A hand lever locks the folding arm of a spraying drone by screwing itself down a fixed stud. This is the stud. Heights run from the face of the aluminium boss on which it stands.
- The boss is 8 mm across and has an M4 thread, 8 mm deep. Beyond that lie electric leads, which the stud must not touch.
- The lever has an M6 x 1 thread 5.6 mm long, which lies from 1.4 to 7 mm when tight. Above the thread it has a round well, 8 mm across and 8.5 mm deep.
- It opens by five turns, must then stop, and can't come off.
- Tight, it pulls on the stud with 0.8 kN.
- Vibration must not turn the lever, and nothing may stand out of the well when it is tight.
- It is used daily, and is wet with chemicals and anti-seize paste.
- 1,800 are needed each year.

The thread is worked every day in spray, so I turn the stud from 420 stainless and harden it.

An M4 tail, 7 mm long, screws into the boss until the 6 mm shank's shoulder seats, and ends 1 mm short of the leads. The weakest section is the 3 mm relief under the shoulder. Tightening the tail with 2 N m pulls it with about 2.5 kN; even with all of the lever's 0.8 kN on top, 3.3 kN on 7.1 mm2 is 465 N/mm2, which hardened steel carries easily.

The shank is 12 mm long. The well's floor lies at 7 mm when tight, so after five turns of 1 mm it meets the head's underside at 12 mm. That is the stop, and it keeps the lever captive. The head is 7.9 mm across, to slide in the 8 mm well, and 3.2 mm high, so it stays 0.3 mm below the rim when tight. A groove of 6.3 mm in it holds a 6 x 1 O-ring, squeezed by 15 %, which brakes the lever. A 3 mm hexagon socket tightens the stud. A lever pulled hard against its open stop tends to unscrew the stud, so the tail goes in clean of paste, with medium-strength threadlocker, and is tightened with 2 N m.

The model, in CadQuery:

```python
"""Latch stud. Its tail is tightened into the boss up to the shoulder at z = 0; its head stops the open lever."""

import math

import cadquery as cq

PIN_KEY = (3, 2.5)
PIN_RELIEF = (3, 1.4)
CONE_TIP = 22
RING_Y = 18.5
RING_H = 8.5
LATCH_Y, LATCH_D, LATCH_PITCH, LATCH_TURNS = RING_Y + RING_H, 6, 1, 5
LEVER_HUB = (14, 10.5)
LEVER_WELL = (8, 8.5)
STUD_TAIL, STUD_HEAD, STUD_RELIEF, STUD_CHAMFER = (4, 7), (7.9, 3.2), (4.6, 1.5), 0.35
STUD_L = LATCH_Y + LEVER_HUB[1] - LEVER_WELL[1] + LATCH_TURNS * LATCH_PITCH - CONE_TIP
DRAG_GROOVE = (6.3, 1.4)
DRAG_Z = 1.5


def spun(points):
    """A profile of (radius, z) revolved about Z."""
    return cq.Workplane("XZ").polyline(points).close().revolve(360, (0, 0, 0), (0, 1, 0))


def key_socket(top):
    plane = cq.Workplane("XY", origin=(0, 0, top))
    corner = PIN_KEY[0] / 2 / math.cos(math.pi / 6)
    corners = [(corner * math.cos(i * math.pi / 3), corner * math.sin(i * math.pi / 3)) for i in range(6)]
    key = plane.polyline(corners).close().extrude(-PIN_KEY[1])
    return key.union(plane.circle((PIN_KEY[0] - 0.01) / 2).extrude(-(PIN_KEY[1] + 0.5)))


tail, r, head, c = STUD_TAIL[0] / 2, LATCH_D / 2, STUD_HEAD[0] / 2, STUD_CHAMFER
neck, top = STUD_L - STUD_RELIEF[1], STUD_L + STUD_HEAD[1]
low, high = (STUD_L + DRAG_Z + s * DRAG_GROOVE[1] / 2 for s in (-1, 1))
stud = spun([(0, -STUD_TAIL[1]), (tail - c, -STUD_TAIL[1]), (tail, c - STUD_TAIL[1]), (tail, -PIN_RELIEF[1]), (PIN_RELIEF[0] / 2, -PIN_RELIEF[1]), (PIN_RELIEF[0] / 2, 0),
             (r - c, 0), (r, c), (r, neck), (STUD_RELIEF[0] / 2, neck), (STUD_RELIEF[0] / 2, STUD_L), (head, STUD_L),
             (head, low), (DRAG_GROOVE[0] / 2, low), (DRAG_GROOVE[0] / 2, high), (head, high), (head, top - c), (head - c, top), (0, top)])

result = stud.cut(key_socket(top))
```
